Process gas reaches the sensor of a vacuum gauge through this tube, which also holds up the sensor and the housing. Measured from its port end, where it meets a 316L flange stub of 12.7 mm outside and 9.5 mm bore, it carries a 6 mm thick housing collar with a 12.05 mm bore from 35.3 mm, and the sensor's alloy 625 cover, with an 11.25 mm bore 3.5 mm long, from 44.3 mm; both are put on from the sensor end. A 150 N shove on the housing, 112 mm from the port end, enters through the collar and must not reach the cover. The gas is nitrogen, argon, oxygen or dry chlorine at up to 3 bar absolute and 0 to 50 °C, helium leakage must stay below 1e-9 mbar l/s, and 10,000 are made a year.

Drawn tube of 12.7 x 1.6 mm already has the flange's outside and bore, so it is sawn square for an orbital butt weld. Only the sensor end is turned, to 47.8 mm overall and in two steps.

The steps are 12 and 11.2 mm across, smaller toward the end, so the collar passes over the cover's seat before it reaches its own. Each shoulder sets its part's position before welding. They stand 9 mm apart, which leaves 3 mm of air between the 6 mm collar and the cover, so a push on the housing does not press on the sensor. The tube ends flush with the inner end of the cover's bore.

Bending is worst at the flange weld: 150 N x 112 mm / 138 mm³ = 122 MPa. At the first shoulder, where the wall drops to 1.25 mm, it is at most 150 x 77 / 103 = 112 MPa. Alloy 625 bears both, resists dry chlorine and expands with the cover.

The part in FreeCAD (millimetres):

```python
"""Inlet tube."""

import FreeCAD as App
import Part
from FreeCAD import Vector

SCREW_Z = 7
COVER_Z = 13
COVER_T = 6
WELL_H = 2.5
FLANGE_Z, FLANGE_L = -44, 12.7
TUBE_D, TUBE_BORE = 12.7, 9.5
COLLAR_STEP = 12
COVER_STEP = 11.2
TUBE_Z = FLANGE_Z + FLANGE_L
TUBE_L = COVER_Z + COVER_T - WELL_H - TUBE_Z
COLLAR_T = 6
COLLAR_Z = SCREW_Z - COLLAR_T / 2

steps = [
    Part.makeCylinder(d / 2, length)
    for d, length in ((TUBE_D, COLLAR_Z - TUBE_Z), (COLLAR_STEP, COVER_Z - TUBE_Z), (COVER_STEP, TUBE_L))
]
tube = steps[0].multiFuse(steps[1:]).removeSplitter()
tube = tube.cut(Part.makeCylinder(TUBE_BORE / 2, TUBE_L + 2, Vector(0, 0, -1)))

result = tube.removeSplitter()
Part.show(result)
```
